This cover closes the front of a hospital ultrasound cart and rises at mid-width as a turret, about 200 mm wide and 1,024 mm high, whose face leans back 7° and carries a 154 × 166 mm camera and speaker panel centred at 886 mm. With heights from the floor, y across from the middle and depth from the foremost face, the base's top is at 170, with 2 mm trims on its legs, the deck's underside at 776, the side covers meet it at depth 94, the arm's shroud meets the turret 27 mm behind its face, and blocks bonded inside the cover take screws at y ±60, depth 41 on the base and at y ±170, depth 80 under the top edge; hands must reach three 32 × 110 mm probe ports at y 0 and ±60, height 642, through a 298 × 186 mm bezel glued into the cover, and sockets at depth 26: mains (−128, 221), earth (−88, 209), data, 96 × 44 mm (49, 220). It takes knocks and disinfectant, and 150 are needed a year.

One skin 850 mm high, with a turret, has to come off a tool at 150 a year. Thermoforming needs only a single-sided tool, where a mould this size would be hard to pay back. ABS V0 forms well, resists flame and takes knocks.

- **Wall:** 4.2 mm sheet, drawn over a raised tool, ends at about 3 mm.
- **Release:** the sides have 3° of draft. The cabinet's upright corners are 42 mm in radius and the top edges 11 mm, so the sheet does not thin sharply.
- **Sockets:** below 233 mm the front slopes back by 20 mm, and a recess round the sockets rises to 256 mm at its floor and 276 mm at the face, so plugs stand less proud.
- **Ports:** one window of 288 × 176 mm leaves room for fingers round the plugs.
- **Turret:** it is trimmed 27 mm behind its leaning face, where the shroud begins.

Windows, and a row of 39 slots of 2.5 × 10 mm, are routed after forming; the turret is routed on an angle plate.

The model, in CadQuery:

```python
"""Front cover. z is the height from the floor and y runs across from the middle;
x runs toward the rear, and the foremost face is at x = -248."""

from math import cos, radians, sin, tan
import cadquery as cq

BASE_TOP = 170
TRIM_T = 2
WALL = 3  # formed ABS
COVER_BOTTOM, COVER_TOP = BASE_TOP + TRIM_T + 1, 776  # the covers slide off over the leg trims
FRONT_X = -248
SEAM_X = -154
FRONT_HALF = 217
SIDE_HALF = 207
CORNER_R, EDGE_R = 42, 11
COVER_DRAFT = 3
RECESS_X, RECESS_TOP, RECESS_HALF = -228, 256, 142
SKIRT_Z, BELT_Z = 192, 233
TURRET_TOP, TURRET_LEAN, TURRET_DEPTH = 1024, 7, 27
TURRET_HALF_LOW, TURRET_HALF_TOP, TURRET_TRIM_HALF = 106, 97, 144
LEAN_Z = 750
PORT_Z = 642
BEZEL_W, BEZEL_H, BEZEL_R = 298, 186, 30
FASCIA_W, FASCIA_H, FASCIA_UP = 150, 166, 137
VENTS, VENT_PITCH, VENT_W, VENT_H, VENT_Z = 39, 7, 2.5, 10, 266
INLET_AT, EARTH_AT, DATA_AT, DATA_W, DATA_H = (-128, 221), (-88, 209), (52, 221), 122, 54
LEANING = cq.Plane((FRONT_X, 0, LEAN_Z), (0, -1, 0), (-cos(radians(TURRET_LEAN)), 0, sin(radians(TURRET_LEAN))))


def outline(corners, sketch):
    """A closed wire through corners (u, v) or (u, v, radius), drawn on a workplane."""
    points = [cq.Vector(*c[:2]) for c in corners]
    for k, corner in enumerate(corners):
        at, radius = points[k], corner[2] if len(corner) > 2 else 0
        start = at
        if radius:
            back, on = (points[k - 1] - at).normalized(), (points[(k + 1) % len(points)] - at).normalized()
            half = back.getAngle(on) / 2
            start = at + back * (radius / tan(half))
            mid = at + (back + on).normalized() * (radius / sin(half) - radius)
            end = at + on * (radius / tan(half))
        sketch = sketch.lineTo(start.x, start.y) if k else sketch.moveTo(start.x, start.y)
        if radius:
            sketch = sketch.threePointArc(mid, end)
    return sketch.close()


def oblong(w, h, r, at, sketch):
    """A rectangle with round corners about a point."""
    return outline([(at[0] + a * w / 2, at[1] + b * h / 2, r) for a, b in ((-1, -1), (1, -1), (1, 1), (-1, 1))], sketch)


def both_sides(half):
    """Corners mirrored about the v axis."""
    return half + [(-c[0], *c[1:]) for c in reversed(half)]


def level(z):
    return cq.Workplane("XY", origin=(0, 0, z))


def across(x):
    """The workplane at x, with u along y and v along z."""
    return cq.Workplane("YZ", origin=(x, 0, 0))


def leaning(offset):
    """The workplane of the turret's front, moved outward by offset."""
    return cq.Workplane(LEANING).workplane(offset=offset)


def ruled_loft(sections):
    return cq.Solid.makeLoft([s.val() for s in sections], True)


def front_plan(x, half, r, z, inset):
    """Plan of the front cover, run on past the seam; its sides have draft."""
    lean = tan(radians(COVER_DRAFT))
    side = [(x + inset, half - inset - (SEAM_X - x) * lean, r - inset), (SEAM_X + 12, half - inset + 12 * lean)]
    return outline(side + [(c[0], -c[1], *c[2:]) for c in reversed(side)], level(z))


def front_body(inset):
    """The front cover as a solid, less inset all round."""
    lean, low = tan(radians(COVER_DRAFT)), COVER_BOTTOM - 12
    views = []
    for x in (FRONT_X - 1, SEAM_X + 13):
        less = inset + (SEAM_X - x) * lean
        views.append(outline(both_sides([(250, low), (250, COVER_TOP - less), (TURRET_HALF_LOW + 2 - less, COVER_TOP - less, 38 + less),
                                         (TURRET_HALF_TOP + 2 - less, TURRET_TOP + 2 - less, 38 - less)]), across(x)))
    body = (
        front_plan(FRONT_X, FRONT_HALF, CORNER_R, BELT_Z + inset / 4, inset)
        .extrude(TURRET_TOP - BELT_Z + 10)
        .intersect(ruled_loft(views))
        .cut(oblong(600, 700, 0, (0, 0), leaning(-inset)).extrude(80))
    )

    skin = body.faces().filter(lambda f: f.normalAt().x < -0.5 or abs(f.Center().y) > FRONT_HALF - 10).edges().vals()
    crown = body.faces().filter(lambda f: f.BoundingBox().zmin > COVER_TOP - 10)
    body = crown.edges().filter(lambda e: any(e.isSame(s) for s in skin)).fillet(EDGE_R - inset)

    skirt = front_plan(RECESS_X, SIDE_HALF, CORNER_R, SKIRT_Z + inset / 4, inset)
    belt = front_plan(FRONT_X, FRONT_HALF, CORNER_R, BELT_Z + inset / 4, inset)
    recess = [outline(both_sides([(RECESS_HALF + 36 + more, low - 5), (RECESS_HALF + 14 + more, RECESS_TOP + more, 8 + more)]), across(x + inset))
              for x, more in ((RECESS_X, 0.42 * inset), (FRONT_X - 2, 22 + 0.42 * inset))]
    return (
        body.union(ruled_loft([skirt, belt]))
        .union(skirt.extrude(low - SKIRT_Z - inset / 4))
        .cut(ruled_loft(recess))  # recess for the sockets
    )


INLET_OUTLINE = [(INLET_AT[0] + u, INLET_AT[1] + v, 4) for u, v in both_sides([(16, -26.5), (26.5, 0), (16, 26.5)])]


def front_openings():
    """Port window, data window, inlet and stud, seen along x."""
    x = FRONT_X - 1
    return [oblong(BEZEL_W - 10, BEZEL_H - 10, BEZEL_R - 5, (0, PORT_Z), across(x)), oblong(DATA_W, DATA_H, 5, DATA_AT, across(x)),
            outline(INLET_OUTLINE, across(x)), across(x).moveTo(*EARTH_AT).circle(11.8 / 2)]


def fascia_outline(inset, sketch):
    return outline(both_sides([(FASCIA_W / 2 + 2 - inset, inset - FASCIA_H / 2, 22 - inset),
                               (FASCIA_W / 2 - 3 - inset, FASCIA_H / 2 - inset, 22 - inset)]), sketch)


cover = (
    front_body(0)
    .cut(front_body(WALL))
    .cut(cq.Workplane("XY", origin=(SEAM_X, -300, 0)).box(-SEAM_X, 600, 1100, centered=False))
    .cut(cq.Workplane("XY", origin=(-300, -300, 0)).box(300, 600, COVER_BOTTOM, centered=False))
    .cut(oblong(2 * TURRET_TRIM_HALF, 400, 0, (0, 200), leaning(-TURRET_DEPTH)).extrude(-100))
    .cut(fascia_outline(4, leaning(1).center(0, FASCIA_UP)).extrude(-WALL - 2))
)
for opening in front_openings():
    cover = cover.cut(opening.extrude(30))

vents = (
    across(FRONT_X - 1)
    .center(0, VENT_Z)
    .rarray(VENT_PITCH, 1, VENTS, 1)
    .slot2D(VENT_H, VENT_W, 90)
    .extrude(30)
)
cover = cover.cut(vents)

result = cover
```
